A grapple's jaw has a cross tube that joins its plates and also houses the rear bearing of a knife shaft. Measured rearward from the front face of the jaw's yoke, the plates lie at 0 to 35 mm (the yoke), 149 to 169, 221 to 241 and 334 to 354 mm (the tine); each has a 114.7 mm hole. The shaft's 59.8 mm journal comes in from the front and runs in a bought 60 × 80 × 70 mm bush, 8 to 78 mm from that face, with up to about 120 kN on it. A 68 mm washer and its screw are fitted to the shaft's end from the rear. In front of the yoke, a lever on the shaft turns 1 mm from that face, and the shaft's 89.6 mm spline ends 0.5 mm from it. The plates put up to 20 kNm of torsion into the tube, and the yoke bends it as well. The bush needs grease. Yearly need: 40.

The tube must be weldable, stiff at the yoke and open from behind. It is turned from hollow bar of S355, 362 mm long.

- **Shank:** 114.3 mm outside and 74 mm inside. At 20 kNm the shear is 20e6 × 57 / 13.8e6 = 83 MPa. The bore passes the 68 mm washer.
- **Bush:** the seat is 80 mm, with a shoulder behind and a circlip groove in front, so the bush can't wander. It is bored after welding.
- **Swell:** an 80 mm seat would leave only 17 mm of wall just where the yoke bends the tube. Behind the yoke the outside grows to 160 mm, which makes the wall 40 mm. It tapers back over 40 mm and ends 9 mm before the next plate, to leave room for a weld.
- **Welds:** a 20 mm bevel on the swell's front lets the yoke be welded deeply from behind; an 8 mm bevel serves the front end, where the weld is dressed flush to clear the lever.
- **Grease:** an M10 hole through the swell leads to the bush, which is drilled through from here once it is pressed in.

The model, in build123d:

```python
"""Right tube. Its front end holds the rear bush of the knife's shaft, between a shoulder and a circlip.

z = 0 is the tube's rear end, and z runs forward: the yoke's front face is at z = 362."""

import math
from build123d import *

RIGHT_HALF = 280
TUBE_D = 114.3
TUBE_PROUD = 8
LEVER_INNER = 75
SIDE_PLAY = 1
YOKE_INNER = LEVER_INNER - SIDE_PLAY
YOKE_T = 35
NIPPLE_THREAD = 10
REAR_BUSH = (60, 80, 70)
REAR_SEAT_L = 78
CIRCLIP = (83.5, 2.65, 2.5)  # DIN 472 for 80: groove, its width, thickness
RIGHT_TUBE_L = YOKE_INNER + RIGHT_HALF + TUBE_PROUD
TUBE_BEVEL = 8
TUBE_NIPPLE_Z = RIGHT_TUBE_L - REAR_SEAT_L + 12
RIGHT_TUBE_BORE, SWELL_D, SWELL_L, SWELL_TAPER, SWELL_BEVEL = 74, 160, 65, 40, 20  # the right tube swells behind the rear yoke, round the bush's seat


def half_section(outside, inside=None):
    """Half of a turned piece's section, from (diameter, z) points."""
    inside = inside or [(0, outside[0][1]), (0, outside[-1][1])]
    with BuildSketch(Plane.XZ, mode=Mode.PRIVATE) as section:
        Polygon(*[(d / 2, z) for d, z in (*outside, *reversed(inside))], align=None)
    return section.sketch


def ring_section(d0, d1, start, width):
    return half_section([(max(d0, d1), start), (max(d0, d1), start + width)], [(min(d0, d1), start), (min(d0, d1), start + width)])


def drilling(at, way, d, depth, point=True):
    """What a drill takes: d across, depth at full size, with a 118 degree point."""
    tip = d / 2 / math.tan(math.radians(59)) if point else 0
    return Plane(at, z_dir=way).location * Solid.revolve(half_section([(d, 0), (d, depth)], [(0, 0), (0, depth + tip)]).face(), 360, Axis.Z)


def bore(*sizes, point=True):
    add(drilling(*sizes, point), mode=Mode.SUBTRACT)


SWELL_Z = RIGHT_TUBE_L - YOKE_T
RIGHT_TUBE_SHANK = [(TUBE_D, 0), (TUBE_D, SWELL_Z - SWELL_L - SWELL_TAPER), (SWELL_D, SWELL_Z - SWELL_L)]
RIGHT_TUBE_NOSE = [(SWELL_D, SWELL_Z - SWELL_BEVEL), (SWELL_D - 2 * SWELL_BEVEL, SWELL_Z), (TUBE_D, SWELL_Z), (TUBE_D, RIGHT_TUBE_L - TUBE_BEVEL), (TUBE_D - 2 * TUBE_BEVEL, RIGHT_TUBE_L)]
REAR_SEAT_Z = RIGHT_TUBE_L - REAR_SEAT_L

raw, seat = RIGHT_TUBE_BORE, REAR_BUSH[1]
with BuildPart() as tube:
    revolve(half_section(RIGHT_TUBE_SHANK + RIGHT_TUBE_NOSE, [(raw, 0), (raw, REAR_SEAT_Z), (seat, REAR_SEAT_Z), (seat, RIGHT_TUBE_L - 1), (seat + 2, RIGHT_TUBE_L)]), Axis.Z)
    revolve(ring_section(raw, CIRCLIP[0], REAR_SEAT_Z + REAR_BUSH[2], CIRCLIP[1]), Axis.Z, mode=Mode.SUBTRACT)
    bore((SWELL_D / 2, 0, TUBE_NIPPLE_Z), (-1, 0, 0), NIPPLE_THREAD, (SWELL_D - raw) / 2)

result = tube.part
```
